- Job: floor of a small quadcopter's nose, and lower half of the clamp on its four arms.
- Datum: centre of the board stack, x right, y to the nose.
- Arm screws, M3: (±22.4, ±21.1) and (±4.5, ±12.5).
- Posts, M3 screws from below: (±12.5, 31) and (±12.5, 71.5).
- Two upright camera plates, 2 thick, with tabs 5 long at y 39.5 and 63. Their inner faces must set anywhere from 19 to 20 apart.
- A 2 mm hex key must reach board screws above, on 30.5 and 20 squares.
- Load: each arm root presses down with 63 N at full thrust; nose-first landings.
- Wet grass, 0 to 35 °C. Stiffness outranks low price: the plate is sized for sheet of 50 GPa or more.
- 1,000 a year.

The plate is flat and full of holes, so it is drilled and routed from sheet. The sheet is T700 carbon and epoxy, 2.5 thick, with plies at 0, 45 and 90°, ordered at 50 GPa or more. Phenolic laminate costs less but has under 10 GPa: it would bend over five times as far under the arm roots, and it takes up water from the grass.

The outline follows the load: four lobes under the outer arm screws, a waist 31 wide between them, and a tongue to the nose that carries both pairs of posts. It is about 107 long and 57 wide. Two diamond windows lighten the tongue.

The camera plates' slots are 2.55 wide: 2 for the sheet, 0.5 of travel so that the pair closes from 20 to 19, and 0.05 of play. They are 5.05 long. A relief 1.6 wide at each end keeps the cutter's round corners away from the tabs.

Screw holes are 3.2. The key holes on both board squares are 3, which passes a 2 mm hex key, 2.3 across its corners. Two holes of 2 beside the camera plates take ties.

The part in CadQuery (millimetres):

```python
"""Lower plate."""

import math
import cadquery as cq

PLATE_T = 2.5
CAMERA_PLATE_T = 2
M3_CLEAR = 3.2
NOSE_POST = (12.5, 71.5)
FRONT_POST = (12.5, 31)
STACK_SQUARE, MINI_SQUARE = 30.5, 20  # flight controller and speed controller, M3
STACK_KEY_HOLE = 3  # through arms and lower plate: a hex key holds a stack screw on either square from below
MOTOR = (90, 67.5)
ARM_ANGLE = 34.5
OUTER_HOLE = 82  # from the motor
INNER_HOLE = (4.5, 12.5)  # from the middle of the frame; off the arm's centre line, clear of the 20 square
LOWER_OUTLINE = [(0, 80.5, 20), (15.9, 76, 5), (15.9, 46, 40), (20.5, 30.5, 6), (26, 27, 4), (29.5, 18, 4), (15.5, 9, 6),
                 (15.5, -9, 6), (29.5, -18, 4), (24.5, -28.5, 4), (0, -15, 10)]
LOWER_WINDOWS = [[(0, 71, 1.5), (7.5, 56, 1.5), (0, 50, 1.5)], [(0, 45, 1.5), (7.5, 38, 1.5), (0, 24, 1.5)]]
LOWER_TIE, LOWER_TIE_D = (13.3, 57.5), 2  # beside each camera plate
CAMERA_GAP, NARROW_CAMERA = 20, 19  # flight cameras, M2 side screws; the slots let the plates close on the narrow one
TABS = (39.5, 63)
TAB_L = 5
TAB_PLAY = 0.05
RELIEF_D = 1.6  # T-bone reliefs for the cutter, which leave the tabs' flanks and the slots' ends whole


def both(half):
    """The whole of an outline that is symmetric about x = 0."""
    return half + [(-x, y, radius) for x, y, radius in reversed(half) if x]


def pair(*points):
    """Each point and its mirror image across x = 0."""
    return [(side * x, y) for x, y in points for side in (1, -1)]


def square(size, y=0):
    return pair((size / 2, y + size / 2), (size / 2, y - size / 2))


def outline(corners):
    """A closed outline of straights and corner radii."""
    points = [cq.Vector(x, y, 0) for x, y, _ in corners]
    sketch = cq.Workplane("XY")
    for i, (_, _, radius) in enumerate(corners):
        corner = points[i]
        back = (points[i - 1] - corner).normalized()
        ahead = (points[(i + 1) % len(points)] - corner).normalized()
        half_angle = back.getAngle(ahead) / 2
        setback = radius / math.tan(half_angle)
        start, end = corner + back * setback, corner + ahead * setback
        middle = corner + (back + ahead).normalized() * (radius / math.sin(half_angle) - radius)
        sketch = sketch.lineTo(start.x, start.y) if i else sketch.moveTo(start.x, start.y)
        sketch = sketch.threePointArc((middle.x, middle.y), (end.x, end.y))
    return sketch.close()


def along_arm(distance):
    """The point of the frame that lies so far in from the front right motor."""
    return MOTOR[0] - distance * math.cos(math.radians(ARM_ANGLE)), MOTOR[1] - distance * math.sin(math.radians(ARM_ANGLE))


def quartered(x, y):
    return [(x, y), (-x, y), (-x, -y), (x, -y)]


OUTER_SCREWS, INNER_SCREWS = quartered(*along_arm(OUTER_HOLE)), quartered(*INNER_HOLE)
CAMERA_PLATE_X = (CAMERA_GAP + CAMERA_PLATE_T) / 2
STACK_HOLES = square(STACK_SQUARE) + square(MINI_SQUARE)


def tab_slots():
    """Four slots for the camera plates' tabs: a wide camera sets the plates against their outer walls, a narrow one against the inner."""
    travel = (CAMERA_GAP - NARROW_CAMERA) / 2
    width, length = CAMERA_PLATE_T + travel + TAB_PLAY, TAB_L + TAB_PLAY
    centres = pair(*[(CAMERA_PLATE_X - travel / 2, y) for y in TABS])
    ends = [(x, y + side * (length - RELIEF_D) / 2) for x, y in centres for side in (1, -1)]
    slots = cq.Workplane("XY").pushPoints(centres).rect(width, length).extrude(PLATE_T)
    reliefs = cq.Workplane("XY").pushPoints(ends).slot2D(width + RELIEF_D, RELIEF_D).extrude(PLATE_T)
    return slots.union(reliefs)


plate = outline(both(LOWER_OUTLINE)).extrude(PLATE_T)
for window in LOWER_WINDOWS:
    plate = plate.cut(outline(both(window)).extrude(PLATE_T))
plate = plate.cut(tab_slots())

result = (
    plate.faces(">Z").workplane(origin=(0, 0, PLATE_T))
    .pushPoints(OUTER_SCREWS + INNER_SCREWS + pair(NOSE_POST, FRONT_POST)).hole(M3_CLEAR)
    .faces(">Z").workplane(origin=(0, 0, PLATE_T))
    .pushPoints(STACK_HOLES).hole(STACK_KEY_HOLE)
    .faces(">Z").workplane(origin=(0, 0, PLATE_T))
    .pushPoints(pair(LOWER_TIE)).hole(LOWER_TIE_D)
)
```
